- This part roofs a low chamber where a hub swings a springy feather lure, and joins it to the toy's domed top.
- All in mm from the floor and hub axis; angles from X.
- Chamber: roof at 48.2; six openings 23.4 wide, 60° apart from -106°.
- Lower half: meets at 42.5, outer radius 82.5. Its two pegs, 3 across and 3.5 tall, stand at radius 76, -6° and 114°; 2.6 x 8 screws rise through its 2 floor at radius 75.5, -76°/44°/164°.
- Top shell: 5.6 posts end at 55, radius 71, -16°/104°/224°, with 2.6 x 8 screws from below; its rim lands at 50.2.
- Hub: 16 neck up to 52.2; 20 shoulder at 47.8 thrusts upward.
- Band: six 1.4 keys midway between openings, inward to radius 80.
- A lead with a 9.8 x 4.5 plug must pass at radius 66, 44°, clear of the lure.
- 60 N from above, 30 N sideways at the hub. 50,000 a year.

Two jobs meet here: smooth walls for the lure, and a firm link between the top shell and the chamber's lower half. ABS, 2 mm thick and drawn straight, does both. The chamber side is polished.

The walls flare 20° from each opening and end in rounded noses about 55 mm from the centre, which steer the lure out.

A collar of 16.6 mm bore and 4 mm height holds the hub's neck against a sideways pull. The roof beside it stops the hub from lifting.

The lobes between the openings lie outside the lure's sweep, so all fixings go there. Three wells rise under the shell's posts, each with a shallow seat that centres the post. Three bosses take the screws from below. One peg hole is round and the other a slot, so moulding shrinkage can't make them bind. A hollow post, 5.5 x 11 mm inside, passes the plug.

The part in FreeCAD (millimetres):

```python
"""Star guide."""

import math
import FreeCAD as App
import Part
from FreeCAD import Vector

HEADING = 16
DRAFT, RIB_DRAFT, PIN_DRAFT = 1, 0.6, 0.5
WALL = 2
RIB = 1.4
LEAD_IN = 0.4  # chamfer at pilots, spigots and shaft ends
ROOT = 0.5  # how far a rib or boss is sunk into its wall
BIG_PILOT = 2.05
BIG_CLEAR = 3.2
BIG_BOSS = 5.6
BAND_R = 85
BAND_Z = 42.5
PORTS = 6
PORT_W = 24
PORT_H = 12
PORT_PITCH = 360 / PORTS
FRONT_PORT = -90 - HEADING
PORT_ANGLES = [FRONT_PORT + k * PORT_PITCH for k in range(PORTS)]
LOBE_ANGLES = [a + PORT_PITCH / 2 for a in PORT_ANGLES]
KEY_R, KEY_W, KEY_PLAY = 80, 1.4, 0.3  # ribs inside the band
TRAY_R = 82.5
MOUTH_STEP = 0.3  # each funnel ends so far inside its port's outline all round, so the feather's tip meets no edge of the band
MOUTH_W, MOUTH_H = PORT_W - 2 * MOUTH_STEP, PORT_H - 2 * MOUTH_STEP
WALL_FLARE, WALL_DRAFT, NOSE_R, COVE_R = 20, 2, 12, 5.5
CHAMBER_ROOF = BAND_Z + MOUTH_H / 2
GUIDE_Z = CHAMBER_ROOF + WALL
DECK_SCREW_R, DECK_SCREW_ANGLES, DECK_BOSS_TOP = 75.5, LOBE_ANGLES[0::2], 51
PEG_R = 76
PEG_ANGLES = [LOBE_ANGLES[1] + 10, LOBE_ANGLES[3] + 10]
PEG_D = 3
RISER_R, RISER_ANGLE, RISER_W, RISER_L, RISER_TOP = 66, LOBE_ANGLES[2], 5.5, 11, 51  # passes the button lead's plug
COLLAR_WALL = 1.3
GUIDE_COLLAR_TOP = GUIDE_Z + 2
NECK_PLAY = 0.6
DOME_POST_R = 71
DOME_POST_ANGLES = LOBE_ANGLES[1::2]
DOME_POST_Z = 55
WELL_BORE, WELL_WALL, WELL_FLOOR, WELL_SEAT, SEAT_PLAY = 5.8, 1.4, 2, 1, 0.6  # sunk screw wells with a seat for the boss
HUB_NECK_D = 16


def polar(radius, angle):
    return radius * math.cos(math.radians(angle)), radius * math.sin(math.radians(angle))


def lean(height, draft=DRAFT):
    return abs(height) * math.tan(math.radians(draft))


def turned(points):
    """A solid of revolution about Z from (r, z) corners."""
    corners = [Vector(r, 0, z) for r, z in points]
    face = Part.Face(Part.makePolygon(corners + corners[:1]))
    return face.revolve(Vector(0, 0, 0), Vector(0, 0, 1), 360)


def post(d, root, tip, draft=RIB_DRAFT):
    """A drafted round post, or the room of a hole, that is d across at its tip."""
    return turned([(0, root), (d / 2 + lean(tip - root, draft), root), (d / 2, tip), (0, tip)])


def pilot(d, mouth, end, draft=0.0, chamfer=LEAD_IN):
    """The room of a cored hole with a lead-in at its mouth."""
    r = d / 2 + lean(end - mouth, draft)
    return turned([(0, mouth), (r + chamfer, mouth), (r, mouth + math.copysign(chamfer, end - mouth)), (d / 2, end), (0, end)])


def screw_pilot(d, mouth, end):
    """The room of a drafted pilot hole that is d across where the screw's thread bites."""
    return pilot(d - 2 * lean(abs(end - mouth) - d, PIN_DRAFT), mouth, end, PIN_DRAFT)


def outline(corners, z):
    """A closed wire at height z from rounded corners, each with its centre, radius and the angles of its arc."""
    arcs = [[Vector(x, y, z) + Vector(*polar(r, a), 0) for a in angles] for (x, y), r, angles in corners]
    edges = []
    for arc, following in zip(arcs, arcs[1:] + arcs[:1]):
        edges.append(Part.Arc(*arc).toShape())
        edges.append(Part.LineSegment(arc[2], following[0]).toShape())
    return Part.Wire(edges)


def rounded_rectangle(length, width, corner, z):
    x, y = length / 2 - corner, width / 2 - corner
    centres = [(x, y), (-x, y), (-x, -y), (x, -y)]
    return outline([(c, corner, (90 * k, 90 * k + 45, 90 * k + 90)) for k, c in enumerate(centres)], z)


def centred(length, width, root, tip, corner, draft=RIB_DRAFT):
    """A drafted rib or pocket, with its sizes at the root."""
    inset = lean(tip - root, draft)
    return Part.makeLoft([
        rounded_rectangle(length, width, corner, root),
        rounded_rectangle(length - 2 * inset, width - 2 * inset, corner - inset, tip),
    ], True, True)


def around(shape, radius, angles):
    return [shape.translated(Vector(radius, 0, 0)).rotated(Vector(0, 0, 0), Vector(0, 0, 1), a) for a in angles]


def star_outline(z, grow):
    """The outline of the lure chamber at height z, grown all round."""
    flare, half = math.radians(WALL_FLARE), math.radians(PORT_PITCH / 2)
    tip = math.sqrt(TRAY_R**2 - (MOUTH_W / 2)**2) + (MOUTH_W / 2 + grow / math.cos(flare)) / math.tan(flare)
    nose = tip * math.sin(flare) / math.sin(flare + half)
    tip_r, nose_r = COVE_R + 2 + grow, NOSE_R - grow
    tip_turn, nose_turn = 90 - WALL_FLARE, 90 + WALL_FLARE + PORT_PITCH / 2
    corners = []
    for port, lobe in zip(PORT_ANGLES, LOBE_ANGLES):
        corners.append((polar(tip - tip_r / math.sin(flare), port), tip_r, (port - tip_turn, port, port + tip_turn)))
        corners.append((polar(nose + nose_r / math.sin(flare + half), lobe), nose_r, (lobe - nose_turn, lobe + 180, lobe + nose_turn)))
    return outline(corners, z)


def star_room(level, grow=0.0):
    """One tray's half of the lure chamber, from the seam to its roof at level, grown all round."""
    top = level + grow
    room = Part.makeLoft([
        star_outline(BAND_Z, grow),
        star_outline(top, grow - lean(top - BAND_Z, WALL_DRAFT)),
    ], True, True)
    roof_edges = [e for e in room.Edges if all(abs(v.Z - top) < 1e-4 for v in e.Vertexes)]
    return room.makeFillet(COVE_R + grow, roof_edges)


def tray_rim(far):
    """What a tray may fill inside the band, from the seam to far."""
    return turned([(0, BAND_Z), (TRAY_R, BAND_Z), (TRAY_R - lean(far - BAND_Z), far), (0, far)])


def well_room(mouth, seat):
    """The inside of a screw well that ends under the boss at height seat."""
    return post(WELL_BORE, mouth, seat - WELL_FLOOR, DRAFT)


def screw_well(root, seat):
    """The outside of such a well, with the seat that centres the boss, and the screw's hole."""
    well = post(WELL_BORE + 2 * WELL_WALL, root, seat + WELL_SEAT, DRAFT)
    well = well.cut(pilot(BIG_BOSS + SEAT_PLAY, seat + WELL_SEAT, seat, DRAFT))
    return well.cut(post(BIG_CLEAR, seat, seat - WELL_FLOOR, 0))


def riser_hole(root, tip, grow=0.0):
    return centred(RISER_W + 2 * grow, RISER_L + 2 * grow, root, tip, corner=1 + grow)


def key_notch(root, tip):
    return Part.makeBox(BAND_R - KEY_R, KEY_W + 2 * KEY_PLAY, tip - root, Vector(KEY_R - 2 * KEY_PLAY, -KEY_W / 2 - KEY_PLAY, root))


root = BAND_Z + WALL - ROOT
guide = star_room(CHAMBER_ROOF, WALL)
guide = guide.fuse(post(2 * BAND_R, BAND_Z, BAND_Z + WALL, 0)).removeSplitter()
guide = guide.common(tray_rim(GUIDE_Z + 1))
guide = guide.cut(star_room(CHAMBER_ROOF))

# Collar in which the hub's neck turns
guide = guide.fuse(post(HUB_NECK_D + NECK_PLAY + 2 * COLLAR_WALL, GUIDE_Z - ROOT, GUIDE_COLLAR_TOP))
guide = guide.cut(pilot(HUB_NECK_D + NECK_PLAY, CHAMBER_ROOF, GUIDE_COLLAR_TOP, RIB_DRAFT)).removeSplitter()

# In the lobes: wells under the dome's posts, bosses and peg holes for the deck, the button lead's post
guide = guide.fuse(around(screw_well(root, DOME_POST_Z), DOME_POST_R, DOME_POST_ANGLES))
guide = guide.cut(around(well_room(BAND_Z, DOME_POST_Z), DOME_POST_R, DOME_POST_ANGLES)).removeSplitter()

guide = guide.fuse(around(post(BIG_BOSS, root, DECK_BOSS_TOP), DECK_SCREW_R, DECK_SCREW_ANGLES))
guide = guide.cut(around(screw_pilot(BIG_PILOT, BAND_Z, DECK_BOSS_TOP - RIB), DECK_SCREW_R, DECK_SCREW_ANGLES)).removeSplitter()

# The second peg's hole is a slot along the line between the two
guide = guide.cut(around(pilot(PEG_D + 0.3, BAND_Z, BAND_Z + WALL), PEG_R, PEG_ANGLES[:1]))
slot = centred(PEG_D + 1.3, PEG_D + 0.35, BAND_Z, BAND_Z + WALL, corner=PEG_D / 2)
slot = slot.rotated(Vector(0, 0, 0), Vector(0, 0, 1), sum(PEG_ANGLES) / 2 + 90)
guide = guide.cut(slot.translated(Vector(*polar(PEG_R, PEG_ANGLES[1]), 0)))

guide = guide.fuse(around(riser_hole(root, RISER_TOP, RIB), RISER_R, [RISER_ANGLE]))
guide = guide.cut(around(riser_hole(BAND_Z, RISER_TOP), RISER_R, [RISER_ANGLE]))

guide = guide.cut(around(key_notch(BAND_Z, BAND_Z + WALL), 0, LOBE_ANGLES))

result = guide.removeSplitter()
Part.show(result)
```
